This lid closes the back of a prosthetic wrist and carries the slip ring that feeds the hand. The wrist housing is 34 mm outside and 23.6 mm inside, with a 0.5 mm chamfer at its rear mouth and three M2 threads in its rear face on a 15 mm radius, at 70, 180 and 290°. The slip ring has a 24 mm flange, 1 mm thick, with 2.3 mm holes for three M2 screws on a 9 mm radius at 0, 120 and 240°; its 5 mm rotor runs forward along the axis into a soft silicone sleeve in the end of a turning spindle, which ends 1.7 mm in front of the housing's rear face. Behind that face there is a 34.3 mm bore, 5 mm deep, for the lid and its screw heads, and then a 23 mm way into the battery bay, for the ring's body, its screw heads and its leads. The only loads are the ring's few grams and its drag. 150 a year are wanted, and the wrist must come apart for service.

The ring must sit true to the spindle, and it must come off with the lid. A turned disc of aluminium 7075-T6, anodised, does both.

The disc is 2.5 mm thick. A 1 mm spigot, 23.54 mm across, centres it in the 23.6 mm housing and still stays 0.7 mm short of the spindle. Between the housing's chamfer and its own of 0.3 mm, only 0.2 mm of it guides, which is enough for so light a load. An 8 mm hole leaves 1.5 mm all round the rotor. The ring itself is placed by its screws alone, and can lie 0.15 mm off the disc's centre; the rotor's soft sleeve takes that up.

Three 2.3 mm clearance holes match the housing's threads. The slip ring's own screws need thread in the cap: disc and spigot together give 3.5 mm there, so an M2 × 4 screw through the 1 mm flange engages 3 mm and does not come out at the front, where the spindle turns. The heads of the outer screws clear the ring's flange by 1 mm.

The model, in CadQuery:

```python
"""Wrist cap. X runs forward along the wrist's axis, and the housing's rear face lies at x = -36; angles count from Y toward Z."""

import math
import cadquery as cq

PLAY = 0.03
LEAD_IN = 0.3
WRIST_D = 34
WRIST_BACK = -36
NUT_ROOM_D = 23.6
CAP_T, CAP_SPIGOT, CAP_BORE, CAP_SCREW_R, CAP_SCREWS = 2.5, 1, 8, 15, (70, 180, 290)
SLIP_SCREW_R = 9
SLIP_SCREWS = (0, 120, 240)


def sind(a):
    return math.sin(math.radians(a))


def cosd(a):
    return math.cos(math.radians(a))


def cap_screws(radius=CAP_SCREW_R, angles=CAP_SCREWS):
    return [(radius * cosd(a), radius * sind(a)) for a in angles]


def slip_ring_screws():
    return cap_screws(SLIP_SCREW_R, SLIP_SCREWS)


def wrist_cap_profile():
    """Its spigot centres it in the housing; the slip ring is screwed to its back."""
    hole, spigot, back, front = CAP_BORE / 2, NUT_ROOM_D / 2 - PLAY, WRIST_BACK - CAP_T, WRIST_BACK + CAP_SPIGOT
    return [(back, hole), (back, WRIST_D / 2 - 0.5), (back + 0.5, WRIST_D / 2), (WRIST_BACK, WRIST_D / 2), (WRIST_BACK, spigot), (front - LEAD_IN, spigot), (front, spigot - LEAD_IN), (front, hole)]


cap = (
    cq.Workplane("XY")
    .polyline(wrist_cap_profile())
    .close()
    .revolve(360, (0, 0, 0), (1, 0, 0))
    .copyWorkplane(cq.Workplane("YZ", origin=(WRIST_BACK - CAP_T, 0, 0)))
    .pushPoints(cap_screws())
    .circle(2.3 / 2)
    .cutBlind(CAP_T)
    .pushPoints(slip_ring_screws())
    .circle(2 / 2)
    .cutBlind(CAP_T + CAP_SPIGOT)
)

result = cap
```
